Two equal friction rings, one on each side of a disc, stop and hold a hoist motor when the current fails.
- Disc: flat aluminium, 118 mm across, with a raised hub of 62 mm; it carries both rings
- Guide tubes round the disc leave 120 mm
- Opposite faces: one stainless steel, one chromed steel, each 3 mm from the disc when the brake is new and closed
- Spring force 1,650 N, the same through both rings
- Torque of the pair: at least 31 N m, also with friction well under its nominal 0.35
- Each ring may wear by 1.5 mm
- Stops from 1,400 rpm; damp air, -10 to 40 °C
- 4,000 a year

With the spring force given, torque depends on friction and on the mean radius, so the ring lies as far out as the disc allows: 84 to 118 mm across, a mean radius of 50.5 mm. The pair gives 1,650 x 0.35 x 2 x 0.0505 = 58 N m. Friction could fall to 0.19 before 31 N m is missed.

Running the ring inward to the disc's hub would add area but bring the mean radius down to 45 mm, and the torque to 52 N m. The area isn't needed: 1,650 N on 5,400 mm² is only 0.31 MPa.

The material is a phenolic friction compound, pressed hot to shape. A plain flat ring needs no holes or rivets, as it is bonded over its whole back. At 3 mm thick, half is left after the permitted wear.

CAD program (CadQuery, mm):

```python
"""Brake lining."""

import cadquery as cq

LINING = 3
DISC = 118
LINING_BORE = 84

result = cq.Workplane("XY").circle(DISC / 2).circle(LINING_BORE / 2).extrude(LINING)
```
